- Drives three diaphragm heads at 2,700 rpm, with a 100 W motor rotor and a fan on the same shaft. 2,000 a year.
- Positions run rearward from the housing's front face.
- Ball bearings 12 × 28 × 8 mm at −5 to 3 and 237.5 to 245.5. The front one locates the shaft; the rear one slides in its housing.
- Rotor: 16 mm bore, pressed on, 12 to 32.
- Three eccentrics and two counterweights, 17 mm bores. Cone-point M5 screws, all from one side, at 67, 78, 114, 178 and 217 must fix their place and angle.
- The shaft, with rotor fitted, is fed through these loose pieces from the front.
- Fan: 10 mm bore with a flat 4.1 mm from its centre, −25 to −12, behind it a 1 mm shim; held by an M4 end screw.
- The heads, at 53, 128 and 203, each pull up to 171 N, all three the same way. Diaphragms have 0.3 mm of top clearance.

Stiffness sets the diameter. The bearings' middles are 242.5 mm apart. Three pulls of 171 N, at a = 54, 113.5 and 38.5 mm from the nearer one, bend a 17 mm steel shaft by ΣFa(3L² − 4a²)/48EI = 0.12 mm. At 12 mm throughout it would bend 0.49 mm, more than the 0.3 mm of clearance. Under the screws' dimples 15.2 mm remains. The one at 114 is loaded most, with 240 N on the front bearing: (240 × 115 − 171 × 61) / 345 = 50 MPa, so plain C45 is enough.

I turn it from bar and grind the seats. Nothing behind the rotor is thicker than 16.98 mm, so it slides through the loose cranks with 0.02 mm of play. The rotor presses onto 16.02 mm from the front and stops against the 17 mm part. Both bearings sit on 12.01 mm journals against shoulders.

Five 90° dimples, 3.5 mm across, lie in one line. They draw the cone points to the right place and angle.

The flatted front end drives the fan and stops 0.5 mm short of its face, so the screw clamps it.

The model, in CadQuery:

```python
"""Shaft."""

import math
import cadquery as cq

length = 242
pitches = {3: 0.5, 4: 0.7, 5: 0.8, 6: 1}
stage_ys, phases, weight_ys = (53, 128, 203), (0, 180, 0), (78, 178)
shaft_d, journal_d, rotor_seat_d, fan_seat_d = 17, 12, 16, 10
tight, k5, snug, play = 0.02, 0.01, 0.02, 0.05  # press fits, bearing seats on a shaft, close and easy slip fits
spring_h = 1.5  # the front bearing locates the shaft; the rear one slides in its seat against a wave spring of this fitted height
main_bearing = (12, 17.1, 28, 8)
shoulder_y, motor_y, stack_l, fan_y, fan_l = 3, 12, 20, -12, 13
hub_screw = 14
dimple_d = 3.5
flat_depth = 1
fan_shim_t = 1
set_screw_ys = [y + (-hub_screw if phase else hub_screw) for y, phase in zip(stage_ys, phases)] + list(weight_ys)


def tan(degrees):
    return math.tan(math.radians(degrees))


def tapped(d, depth, y):
    """A blind thread along +y from y, drilled three pitches deeper."""
    core, end = (d - pitches[d]) / 2, depth + 3 * pitches[d]
    return (
        cq.Workplane("XY", origin=(0, y, 0))
        .polyline([(0, 0), (d / 2, 0), (d / 2, depth), (core, depth), (core, end), (0, end + core / tan(70))])
        .close()
        .revolve(360, (0, 0), (0, 1))
    )


shaft_edge, fan_thread = 0.3, 11
rear_shoulder_y, fan_shoulder_y, shaft_r = length - shoulder_y - spring_h, fan_y + fan_shim_t, (shaft_d - snug) / 2
shaft_ends = (fan_y - fan_l + 0.5, rear_shoulder_y + main_bearing[3] + 1)
shaft_steps = [(fan_seat_d - play, shaft_ends[0], fan_shoulder_y), (journal_d + k5, fan_shoulder_y, shoulder_y), (rotor_seat_d + tight, shoulder_y, motor_y + stack_l),
               (2 * shaft_r, motor_y + stack_l, rear_shoulder_y), (journal_d + k5, rear_shoulder_y, shaft_ends[1])]
flat_z, flat_y, dimple_z = fan_seat_d / 2 - flat_depth, fan_y - 1, shaft_r - dimple_d / 2

# each step is chamfered at its end away from the middle of the shaft
shaft = cq.Workplane("XZ")
for d, y0, y1 in shaft_steps:
    step = (
        cq.Workplane("XZ", origin=(0, y1, 0))
        .circle(d / 2)
        .extrude(y1 - y0)
        .edges("<Y" if y0 + y1 < length else ">Y")
        .chamfer(shaft_edge)
    )
    shaft = step if y0 == shaft_ends[0] else shaft.union(step)

flat = cq.Workplane("XY", origin=(0, flat_y - fan_l / 2, flat_z)).box(shaft_d, fan_l, 3, centered=(True, True, False))
shaft = shaft.cut(flat)

for y in set_screw_ys:
    dimple = cq.Solid.makeCone(0, dimple_d, dimple_d, pnt=cq.Vector(0, y, dimple_z), dir=cq.Vector(0, 0, 1))
    shaft = shaft.cut(cq.Workplane(obj=dimple))

shaft = shaft.cut(tapped(4, fan_thread, shaft_ends[0]))

result = shaft
```
